- Retains a sliding piston on a pushrod against a spring preload of 167 N.
- Rod: stainless, M8×1.25, 11 mm long below a 10.8 mm shoulder. The nut is tightened on that shoulder.
- Piston: its bridge rests on the nut's upper face. The bridge has a 12 mm hole, and water windows that begin 9.25 mm from the axis.
- Room: 12.2 mm below that shoulder at the end of the rod's stroke; a spring of 31.3 mm inside diameter stands round the nut.
- Always under drinking water, up to 82 °C. Freed only for service.

Stainless on stainless tends to seize, so the nut is phosphor bronze, turned from 17 mm hexagon bar.

Its upper face is a round disc, 16.6 across and 2 thick. That overlaps the 12 mm hole all round and stays inside the windows, which begin at 18.5 diameter. The bearing ring is 103 mm², so 167 N presses with less than 2 MPa.

The nut is 11 mm high, the same as the rod's M8 end. This uses every turn and still leaves 1.2 mm at the end of the stroke. Threadlocker holds it, since there is no height for a second nut. Both thread mouths are countersunk to 9 mm, for an easy start.

The part in FreeCAD (millimetres):

```python
"""Pushrod nut."""

from math import cos, radians, sin, tan

import FreeCAD as App
import Part
from FreeCAD import Vector

NUT_M = (8, 1.25)
EDGE, LEAD = 0.4, 1  # broken edge, thread chamfer
NUT_AF, NUT_H = 17, 11


def corners(af):
    return af / cos(radians(30))


def hexagon(af):
    r = corners(af) / 2
    points = [
        Vector(r * cos(radians(a)), r * sin(radians(a)), -100)
        for a in range(0, 360, 60)
    ]
    wire = Part.makePolygon(points + points[:1])
    return Part.Face(wire).extrude(Vector(0, 0, 200))


def hex_head(af, low, high):
    """Profile of a hexagon from high down to low, its corners chamfered at 30 degrees."""
    face, over = af - EDGE, corners(af) + EDGE
    drop = (over - face) / 2 * tan(radians(30))
    return [(face, high), (over, high - drop), (over, low + drop), (face, low)]


def revolved(profile):
    """The solid between a profile of (diameter, z) points and the z axis."""
    points = [(0, profile[0][1]), *profile, (0, profile[-1][1])]
    points = [Vector(d / 2, 0, z) for d, z in points]
    wire = Part.makePolygon(points + points[:1])
    return Part.Face(wire).revolve(Vector(0, 0, 0), Vector(0, 0, 1), 360)


NUT_OUT = [(NUT_AF - EDGE, 0), *hex_head(NUT_AF, -NUT_H, -2)]
NUT_BORE = [
    (NUT_M[0] + LEAD, 0),
    (NUT_M[0], -LEAD / 2),
    (NUT_M[0], -NUT_H + LEAD / 2),
    (NUT_M[0] + LEAD, -NUT_H),
]

nut = revolved(NUT_OUT).common(hexagon(NUT_AF)).cut(revolved(NUT_BORE))

result = nut
Part.show(result)
```
